- Joins a phone clamp to the top of a telescopic rod and lets it tilt.
- All sizes in mm from the pivot axis.
- Rod: a steel tube with its mouth 27.3 below the pivot, bore 10.3, with a rib inside from a groove 1.8 deep down its front. Its last 1 mm can be rolled in to a 9.3 bore after fitting. Just below the mouth it slides in another tube with 0.05 to spare, so it must not be swollen.
- Clamp: a lug 11 wide, 9.2 radius, with a hole for M5. It swings back 180 degrees and stops after about 90 forward. With the clamp upright, the underside of its neck runs straight from 6 in front of the pivot and 5 below it to 24.4 in front and 17.5 above.
- An M5 bolt with an 11.5 hub tightens from one side. On the other an M5 nut, 8 across flats and 4.7 thick, must not turn.
- The folded clamp passes 13.4 behind the pivot.
- Holds 0.35 N m, tightened by fingers.
- Damp air. 200,000 a year.

The cheeks must be stiff yet spring a little, so the fork is moulded in PA6 with 30 percent glass, round the nut. The slot is 12 mm wide between cheeks 3.5 mm thick. Flat lands of 14 mm stand 11.16 mm apart, so each cheek closes only 0.08 mm before it grips. At a friction coefficient of 0.2 and a mean radius of 5 mm, 0.35 N m takes 175 N in the bolt.

Nylon swells in damp air. The stem is therefore 10.24 mm, loose in the bore, and only its 9.36 mm waist is gripped by the rolled mouth. The stem's groove keys it against turning. Its 5 mm core is set 0.5 mm off centre, which leaves 1.3 mm of wall under that groove. A 2.4 mm web between the cheeks stops the clamp's forward swing. The nut's boss is 12.7 mm across.

CAD program (CadQuery, mm):

```python
"""Fork."""

import math
import cadquery as cq

DRAFT, LONG_DRAFT = 1, 0.55
TUBE_D = [17.2, 15.6, 14, 12.4, 10.8]
TUBE_WALL = 0.25
GROOVE_DEPTH, GROOVE_R, GROOVE_FLANK, SHOULDER_R = 1.8, 0.6, 21, 0.6  # the flanks of two tubes run 0.04 apart
NECK, NECK_LAND = 0.5, 1  # each mouth is swaged on a mandrel, 0.05 clear of the tube inside; the smallest is rolled tight on the fork's stem
FLANGE_Z = 164.7
SQUARING = math.tan(math.radians(22.5))  # how far a 45 degree step shifts along the tube for each mm of wall
PIVOT_Z, LUG_W, LUG_R, FORK_W, CHEEK_EDGE = 192, 11, 9.2, 19, 2
FORK_SLOT, LAND_D, LUG_PLAY = 12, 14, 0.16  # the cheeks spring in by the play, and grip the lug with two flat lands
FLANGE_D, FLANGE_T, FORK_FLOOR, WEB_TOP, WEB_T, WEB_R = 23.4, 3.3, -23, -11, 2.4, 0.5
STEM_L, STEM_CORE, STEM_PRESS, SEAT_H = 18, 5, 0.03, 0.15
STEM_PLAY = 0.03  # only the waist is tight, so that the stem doesn't swell the smallest tube where it slides in the next
NUT_BOSS_D, NUT_BOSS_X = 12.7, -14.6
BOLT_D = 5
BOLT_AF = 8
NUT_H = 4.7
NUT_X = -9
HUB_D = 11.5
KNOB_SEAT = FORK_W / 2 + SEAT_H


def sin(a):
    return math.sin(math.radians(a))


def cos(a):
    return math.cos(math.radians(a))


def grooved(d, inset=0, neck=0, z=0):
    """A tube's outline at height z, or what lies inset inside it; neck draws the round part in, but not the groove."""
    bottom = d / 2 - GROOVE_DEPTH + GROOVE_R
    turn = GROOVE_FLANK - math.degrees(math.asin((bottom * sin(GROOVE_FLANK) - GROOVE_R - SHOULDER_R) / (d / 2 - neck - SHOULDER_R)))
    r = d / 2 - neck - inset
    out, flank = cq.Vector(sin(turn), -cos(turn)), cq.Vector(-cos(GROOVE_FLANK), -sin(GROOVE_FLANK))
    corners = [out * r, out * r + (flank - out) * (SHOULDER_R - inset), cq.Vector(0, -bottom) - flank * (GROOVE_R + inset)]
    right = [(p.x, p.y) for p in corners]
    left = [(-x, y) for x, y in right]
    return (
        cq.Workplane("XY", origin=(0, 0, z))
        .moveTo(*left[0])
        .threePointArc((0, r), right[0])
        .radiusArc(right[1], SHOULDER_R - inset)
        .lineTo(*right[2])
        .radiusArc(left[2], -GROOVE_R - inset)
        .lineTo(*left[1])
        .radiusArc(left[0], SHOULDER_R - inset)
        .close()
        .val()
    )


def stepped(d, inset, length, steps, start=0):
    """That outline as a bar whose round part steps at 45 degrees; steps: (height, how far out). Their radii are left off"""
    rows = [(0, start)]
    for z, out in steps:
        rise = out - rows[-1][1]
        z += math.copysign(inset * SQUARING, rise)
        rows += [(z, rows[-1][1]), (z + abs(rise), out)]
    rows.append((length, rows[-1][1]))
    return cq.Workplane(obj=cq.Solid.makeLoft([grooved(d, inset, -out, z) for z, out in rows], True))


base, tight = FLANGE_Z - PIVOT_Z, STEM_PLAY + STEM_PRESS

fork = (
    cq.Workplane("XZ", origin=(0, 0, base + 1))
    .rect(FORK_W, 40, centered=(True, False))
    .extrude(LUG_R + 1, taper=LONG_DRAFT)
    .mirror("XZ", union=True)
)
side = (
    cq.Workplane("YZ", origin=(-FORK_W, 0, 0))
    .moveTo(-LUG_R, 0)
    .threePointArc((0, LUG_R), (LUG_R, 0))
    .lineTo(LUG_R, base + 2)
    .lineTo(-LUG_R, base + 2)
    .close()
    .extrude(2 * FORK_W)
)
fork = fork.intersect(side)
fork = (
    fork.edges()
    .filter(lambda e: abs(e.Center().x) > LUG_W / 2 and abs(e.Center().y) > 1 and e.Center().z > base + 3)
    .fillet(CHEEK_EDGE)
)

slot = (
    cq.Workplane("XZ", origin=(0, 0, FORK_FLOOR + 20))
    .placeSketch(cq.Sketch().rect(FORK_SLOT, 40).vertices().fillet(0.6))
    .extrude(LUG_R + 1, taper=-LONG_DRAFT)
    .mirror("XZ", union=True)
)
fork = fork.cut(slot)

web = cq.Workplane("XY", origin=(0, 0, FORK_FLOOR - 1)).box(
    FORK_SLOT + 2, WEB_T, WEB_TOP - FORK_FLOOR + 1, centered=(True, True, False)
)
fork = fork.union(web)
fork = (
    fork.edges()
    .filter(lambda e: abs(abs(e.Center().y) - WEB_T / 2) < 0.01 and e.Center().z < WEB_TOP - 1)
    .fillet(WEB_R)
)

# the lands; their chamfers lead the lug in
land = cq.Workplane("YZ", origin=((LUG_W + LUG_PLAY) / 2, 0, 0)).circle(LAND_D / 2).extrude(0.6, taper=-45)
fork = fork.union(land).union(land.mirror("YZ"))

rim = (
    cq.Sketch()
    .polygon([
        (0, base),
        (6, base),
        (FLANGE_D / 2, base + 0.3),
        (FLANGE_D / 2, base + FLANGE_T - 0.3),
        (0, base + FLANGE_T + 0.3),
        (0, base),
    ])
    .vertices(">X")
    .fillet(1.2)
)
fork = fork.union(cq.Workplane("XZ").placeSketch(rim).revolve(360, (0, 0, 0), (0, 1, 0)))

# stem with a waist for the smallest tube's neck
stem = stepped(TUBE_D[-1], TUBE_WALL + STEM_PLAY, STEM_L, [(STEM_L - NECK_LAND - NECK + tight, tight - NECK)])
fork = fork.union(stem.translate((0, 0, base - STEM_L)))

# lead-in
lead_in = (
    cq.Workplane("XZ", origin=(0, 0, base - STEM_L))
    .polyline([(0, -0.3), (6, -0.3), (6, 2.4), (4.5, 0.4)])
    .close()
    .revolve(360, (0, 0, 0), (0, 1, 0))
)
fork = fork.cut(lead_in)

core = cq.Workplane("XY", origin=(0, 0.5, base - STEM_L)).circle(STEM_CORE / 2).extrude(STEM_L + 2, taper=DRAFT)
fork = fork.cut(core)

nut_boss = (
    cq.Workplane("YZ", origin=(-FORK_SLOT / 2 - 1, 0, 0))
    .circle(NUT_BOSS_D / 2)
    .extrude(NUT_BOSS_X + FORK_SLOT / 2 + 1)
)
knob_seat = cq.Workplane("YZ", origin=(KNOB_SEAT, 0, 0)).circle(HUB_D / 2).extrude(-1)
fork = fork.union(nut_boss).union(knob_seat)

# moulded round an ISO 4032 M5 nut
nut = cq.Workplane("YZ", origin=(NUT_X - NUT_H, 0, 0)).polygon(6, BOLT_AF / cos(30)).extrude(NUT_H)
bore = cq.Workplane("YZ", origin=(-FORK_W, 0, 0)).circle(BOLT_D / 2 + 0.15).extrude(2 * FORK_W)
fork = fork.cut(nut).cut(bore)

result = fork
```
